On top of a vacuum lifter's arm, a hand-turned shaft and its crank lift a locking plunger; this part covers them against rain and knocks and carries the shaft. Heights are from the arm's flat top, distances from the shaft. The shaft lies 11 mm up, across the arm, with journals of 11.9 and 7.8 mm; a collar and a clip sit 50.6 mm apart on it. The crank reaches 44 mm and must be stopped 22 mm up, where 100 N on the shaft's 68 mm hand lever becomes 155 N. The plunger, 33 mm away, rises to 21.5 mm. A 12 mm post with an M6 thread stands 54 mm away on the same side, 22 mm high. On the other side, an end plate welded to the arm rises from it 18.7 mm away, leaning 25 degrees toward the shaft. Yearly need: 150.

A folded hood does all three jobs: its sides are the bearings, its roof is the crank's stop, and together they keep the rain off. It is laser cut from 3 mm steel and bent three times. The bends have an inner radius of one thickness, which S235 bears and S355 does not.

The hood is 50 mm wide, leaving 0.3 mm to the collar and to the clip. The inside of the roof is 22 mm up, so it rests on the post, stops the crank and clears the plunger by 0.5 mm. A 6.6 mm hole takes the screw into the post.

The bearings are 12 and 8 mm, reamed in line after bending so that bend errors do not bind the shaft. The rear edges are cut at 25 degrees to meet the end plate. Their lower corners are cut off by 6 mm, for the weld at the plate's foot: against full corners a 3 mm fillet would hold the hood about 3.6 mm forward, and its screw hole gives only 0.3 mm. The cut clears that fillet by 2 mm, and the gap lets water out. At the front the roof folds down 40 degrees and ends 0.7 mm above the arm, closing the hood without touching the paint.

CAD program (FreeCAD, mm):

```python
"""Lock cover.

It is built with z = 0 on the arm's flat top and the shaft at x = -86; the plunger and the post lie toward -x.
ARM_TOP and SHAFT_Z count from the lips of the lifter's cups, and only their difference is used.
"""

from math import cos, radians, sin, tan
import FreeCAD as App
import Part
from FreeCAD import Vector

SIDES = (1, -1)
INDEX_Z = 118
INDEX_T = 8
INDEX_TOP = INDEX_Z + INDEX_T
WEAR_T = 6
ROTOR_Z, ROTOR_T = INDEX_TOP + WEAR_T, 10
ARM_H = 40
ARM_Z = ROTOR_Z + ROTOR_T + ARM_H / 2
ARM_TOP = ARM_Z + ARM_H / 2
ARM_END = -58
CAP_SLOPE = 25
COVER_W, COVER_H, COVER_T, COVER_R, COVER_FRONT, COVER_SLOPE, COVER_TAB = 50, 25, 3, 3, -158, 40, 32
COVER_BACK = ARM_END - (ARM_H / 2 + COVER_H) * tan(radians(CAP_SLOPE))
COVER_SCREW_X = -140
COVER_CUT = 6  # off the lower rear corners of the sides, clear of the weld at the end plate's foot
SHAFT_X, SHAFT_Z = -86, ARM_TOP + (COVER_H - COVER_T) / 2
SHAFT_D = 12
SHAFT_END_D = 8
DOWN = Vector(0, 0, -1)
NEAR = Vector(0, -1, 0)


def outline(corners):
    """A flat face through the corners."""
    return Part.Face(Part.makePolygon(corners + corners[:1]))


def rounded_block(width, height, r):
    """A block as long as the roof, with its two long top edges rounded."""
    block = Part.makeBox(COVER_BACK - COVER_FRONT, width, height, Vector(COVER_FRONT, -width / 2, 0))
    edges = [e for e in block.Edges
             if e.CenterOfMass.z > height - 0.1 and abs(e.CenterOfMass.y) > width / 2 - 0.1]
    return block.makeFillet(r, edges)


def u_section(width, height, t, r):
    """A folded U, open downward, its outer floor at the top."""
    return rounded_block(width, height, r + t).cut(rounded_block(width - 2 * t, height - t, r))


def strip(width):
    """The end of the roof's sheet, upright at the front."""
    w = width / 2
    return outline([Vector(COVER_FRONT, -w, COVER_H), Vector(COVER_FRONT, w, COVER_H),
                    Vector(COVER_FRONT, w, COVER_H - COVER_T), Vector(COVER_FRONT, -w, COVER_H - COVER_T)])


COVER_WALL_H = COVER_H - COVER_T - COVER_R
COVER_WALL = [(COVER_BACK + (COVER_T + COVER_R) * tan(radians(CAP_SLOPE)), COVER_WALL_H),
              (COVER_BACK + (COVER_H - COVER_CUT) * tan(radians(CAP_SLOPE)), COVER_CUT),
              (COVER_BACK + COVER_H * tan(radians(CAP_SLOPE)) - COVER_CUT, 0),
              (COVER_FRONT - 29, 0), (COVER_FRONT - 29, 2.5), (COVER_FRONT - 9, COVER_WALL_H)]
COVER_HOLES = [Part.makeCylinder(d / 2, COVER_T, Vector(SHAFT_X, s * COVER_W / 2, SHAFT_Z - ARM_TOP), Vector(0, -s, 0))
               for s, d in ((-1, SHAFT_D), (1, SHAFT_END_D))]
COVER_TOP_W, COVER_TAB_W = COVER_W - 2 * (COVER_T + COVER_R), COVER_W - 2 * COVER_T - 1

roof = u_section(COVER_W, COVER_H, COVER_T, COVER_R)
walls = [outline([Vector(x, -s * COVER_W / 2, z) for x, z in COVER_WALL]).extrude(Vector(0, s * COVER_T, 0))
         for s in SIDES]

knee = Vector(COVER_FRONT, 0, COVER_WALL_H)
edge = strip(COVER_TOP_W).revolve(knee, NEAR, COVER_SLOPE)
tab = strip(COVER_TAB_W)
tab.rotate(knee, NEAR, COVER_SLOPE)
tab = tab.extrude(Vector(-cos(radians(COVER_SLOPE)), 0, -sin(radians(COVER_SLOPE))) * COVER_TAB)

cover = roof.multiFuse(walls + [edge, tab]).removeSplitter()
cover = cover.cut(Part.makeCylinder(6.6 / 2, COVER_T, Vector(COVER_SCREW_X, 0, COVER_H), DOWN))
for hole in COVER_HOLES:
    cover = cover.cut(hole)

result = cover.removeSplitter()
Part.show(result)
```
